On a flying camera carrier, four batteries hang round this part, one to a side, and the controller stands inside it. Each battery is 97 mm wide, 146 mm high and 59 mm thick, has its outer edges rounded to 5 mm, weighs 1.06 kg, and sits centred on a 10 mm thick mount with four M3 screw holes, 60 mm apart across and 90 mm in height. The controller box, 80 x 88 mm and 148 mm high, stands on a 12 mm foot that has an M4 thread in the middle of each side, 6 mm above the platform; a flat lid has to rest on box and part together. A hood leaves a radius of 131 mm at the batteries' tops. Upward acceleration reaches 4.5 m/s² on top of gravity. The yearly need is 12.

Four equal flat sides round a box call for square tube. At 100 mm it is just wider than a battery, so neighbours clear each other at the corners, and the batteries' outer corners reach about 127 mm of the hood's 131 mm. The 92 mm bore takes the controller box.

The length is 12 + 148 = 160 mm, which brings the top level with the box for the lid. The mounts are centred 77 mm up, so a battery ends 4 mm above the platform.

The 4 mm wall holds the M3 threads directly, eight pitches long, and saves nuts behind the controller. The load on them is light: 1.06 kg x 14.3 m/s² x 39.5 mm / 90 mm is about 7 N of pull on the upper pair.

Sawn 6063-T6 tube needs only drilling and tapping in a jig: sixteen M3 threads, and four 4.5 mm holes for the foot. It is then anodised.

The part in OpenSCAD (millimetres):

```openscad
// Battery frame.

$fn = 96;

CLEARANCE_4 = 4.5;
COLUMN = 100;
COLUMN_WALL = 4;
COLUMN_H = 160;
FOOT_H = 12;
MOUNT_Z = 77;
MOUNT_SCREWS = [60, 90];
BOTH = [1, -1];
eps = 0.01;

function grid(dx, dy) = [for (i = BOTH, j = BOTH) [i * dx / 2, j * dy / 2]];

module bore(places, d, depth) {
    for (p = places)
        translate([p[0], p[1], -depth - eps])
            cylinder(d = d, h = depth + 2 * eps);
}

// On each outer face: x along the face, y up, z outwards
module column_faces() {
    for (a = [0, 90, 180, 270])
        rotate([0, 0, a])
            translate([0, -COLUMN / 2, 0])
                rotate([90, 0, 0])
                    children();
}

module column() {
    difference() {
        linear_extrude(COLUMN_H)
            difference() {
                square(COLUMN, center = true);
                square(COLUMN - 2 * COLUMN_WALL, center = true);
            }
        column_faces() {
            bore([[0, FOOT_H / 2]], CLEARANCE_4, COLUMN_WALL);
            translate([0, MOUNT_Z, 0])
                bore(grid(MOUNT_SCREWS[0], MOUNT_SCREWS[1]), 3, COLUMN_WALL);
        }
    }
}

column();
```
